When something hits a prosthetic finger from behind, the finger folds and must come back by itself. Design the spring that does this, between the finger's hub and its drive wheel.

It sits in a cup in the wheel, 12 mm in diameter and 2.3 mm deep, round a hub of 5.96 mm. The hub's bearing, 7 mm in diameter, reaches 0.2 mm into the cup's mouth and leaves a depth of 2.1 mm there. The hub has a slit 0.6 mm wide and the wheel's rim a notch 1.4 mm wide, to hold the two ends. With the finger on its stop, slit and notch stand at the same angle.

At rest it must press the finger on its stop with about 60 N mm, since it also opens the finger, whose weight asks for about 7 N mm. A blow turns the hub by a further 90°, and the torque should then stay below 130 N mm. Normal gripping does not work it. The cup is greased. Quantity: 800 a year.

A flat spiral gives this torque over 90° in a cup 2.3 mm deep. It is wound from soft spring-steel strip of 2 × 0.5 mm, then hardened to 50 HRC and phosphated.

Once fitted, its four turns at 0.57 mm pitch reach 11.7 mm across, just inside the cup, and hold about 115 mm of strip. The rate is E·I / L = 206,000 × 0.0208 / 115 = 37 N mm per radian. Wound on a quarter turn at fitting, it gives 59 N mm. The program draws it in that fitted state, so it must be made with a quarter turn less: 3¾ turns from the same length of strip. Made as drawn, it would not press the finger on its stop at all. Folded by another 90° it gives 118 N mm.

The stress is then 6 × 118 / (2 × 0.5²) = 1400 MPa. That is high, but it occurs only with the finger folded right in.

The inner end bends inward into the hub's slit and the outer end bends out into the wheel's notch, so no fastener is needed. The turns lie only 0.07 mm apart, so they may rub, and the grease matters.

CAD program (CadQuery, mm):

```python
"""Relief spring, drawn as fitted with the finger on its stop; as made, before it is wound on, it has a quarter turn less.

The origin is on the axis in the middle of the wheel's width; the cup's floor is at z = 1, and the cup opens toward +z.
"""

import cadquery as cq

SPIRAL_T = 0.5
SPIRAL_W = 2
SPIRAL_R = 3.45
SPIRAL_PITCH = 0.57
SPIRAL_TURNS = 4
SPIRAL_FROM = 1.05
SPIRAL_ANGLE = -90
HOOK_R = 0.55
HOOK_INNER = 0.5
HOOK_OUTER = 0.8
SPIRAL_PLANE = cq.Plane.XY().rotated((0, 0, SPIRAL_ANGLE))
SPIRAL_RADII = [SPIRAL_R + SPIRAL_PITCH * (2 * k + 1) / 4 for k in range(2 * SPIRAL_TURNS)]


def spiral_path():
    """The middle of the spiral's strip: inner hook, half turns, outer hook."""
    path = (
        cq.Workplane(SPIRAL_PLANE)
        .workplane(offset=SPIRAL_FROM + SPIRAL_W / 2)
        .moveTo(SPIRAL_R - HOOK_R - HOOK_INNER, -HOOK_R)
        .line(HOOK_INNER, 0)
        .tangentArcPoint((HOOK_R, HOOK_R))
    )
    for k, radius in enumerate(SPIRAL_RADII):
        path = path.tangentArcPoint((2 * radius * (-1) ** (k + 1), 0))
    return path.tangentArcPoint((HOOK_R, HOOK_R)).line(HOOK_OUTER, 0).wire()


def make_relief_spring():
    start = SPIRAL_PLANE.toWorldCoords(
        (SPIRAL_R - HOOK_R - HOOK_INNER, -HOOK_R, SPIRAL_FROM + SPIRAL_W / 2)
    )
    return (
        cq.Workplane(cq.Plane(origin=start, xDir=(0, 0, 1), normal=SPIRAL_PLANE.xDir))
        .rect(SPIRAL_W, SPIRAL_T)
        .sweep(spiral_path())
    )


result = make_relief_spring()
```
